**Inner link of a folding lifting arm, also its compressed-air reservoir**
- Datum: the upright slewing axis, at the link's mid-height.
- Slewing hub: 95 mm in diameter, at 0. Elbow hub: 78 mm, upright, at 1,170 mm; it reaches 50 mm above and below mid-height, and the link must stay within that.
- An end plate closes the link 45 mm past the elbow axis and carries a brake.
- Air sockets, 20 mm in diameter: at 200 and 1,085 mm on one side; a drain at 146 mm on the underside.
- Bending 1,770 N m at the slewing hub, 1,640 N m at the drain; twist up to 700 N m.
- At least 5 litres at 0.8 MPa, airtight once joined to its neighbours.
- One per arm, 150 a year.

Twist and air pressure both call for a closed round section. I use standard S355 tube of 88.9 × 3.2 mm, which fits within the elbow hub's height and leaves room there for a weld.

Twist gives 700,000 / 35,600 = 20 MPa, and the air 0.8 × 82.5 / 6.4 = 10 MPa. Bending gives 99 MPa at the slewing hub. The weakest place is the drain hole, which lies on the most stressed fibre because water collects there: about 116 MPa with the hole counted as open, a third of the yield strength. Between the hubs the tube holds about 5.8 litres.

The tube is sawn to length. One end is coped to 95.2 mm so that it wraps the slewing hub. At 1,170 mm a 78.2 mm bore goes right through for the elbow hub, cut from both sides. The three socket holes have 0.25 mm of play, a close fit for airtight welding.

The model, in OpenSCAD:

```openscad
// Inner tube, drawn upside down: +z points down in service, so the drain is on top here. The slewing axis is the z axis; the link's mid-height is at z = 225.

$fn = 192;

inner_length = 1170;
hub_d = 95;
tube_d = 88.9;
tube_wall = 3.2;
tube_z = 225;
tube_end = inner_length + 45;
feed_x = 200;
drain_x = 146;
outlet_x = 1085;
socket_d = 20;
elbow_hub_d = 78;

tube_from = 15;
cope_d = hub_d + 0.2;
cross_bore_d = elbow_hub_d + 0.2;
socket_depth = 8;
eps = 0.5;

// Round hole across the whole tube, parallel to the slewing axis
module pierce(x, d) {
    translate([x, 0, tube_z])
        cylinder(d = d, h = 2 * tube_d, center = true);
}

// Socket hole through one wall, drilled along +z from the crown of the tube
module socket_hole() {
    translate([0, 0, -eps])
        cylinder(d = socket_d + 0.25, h = socket_depth + eps);
}

module tube_holes() {
    for (x = [feed_x, outlet_x])
        translate([x, tube_d / 2, tube_z])
            rotate([90, 0, 0])
                socket_hole();
    translate([drain_x, 0, tube_z + tube_d / 2])
        rotate([180, 0, 0])
            socket_hole();
}

module tube() {
    difference() {
        translate([tube_from, 0, tube_z])
            rotate([90, 0, 90])
                linear_extrude(height = tube_end - tube_from)
                    difference() {
                        circle(d = tube_d);
                        circle(r = tube_d / 2 - tube_wall);
                    }
        pierce(0, cope_d);
        pierce(inner_length, cross_bore_d);
        tube_holes();
    }
}

tube();
```
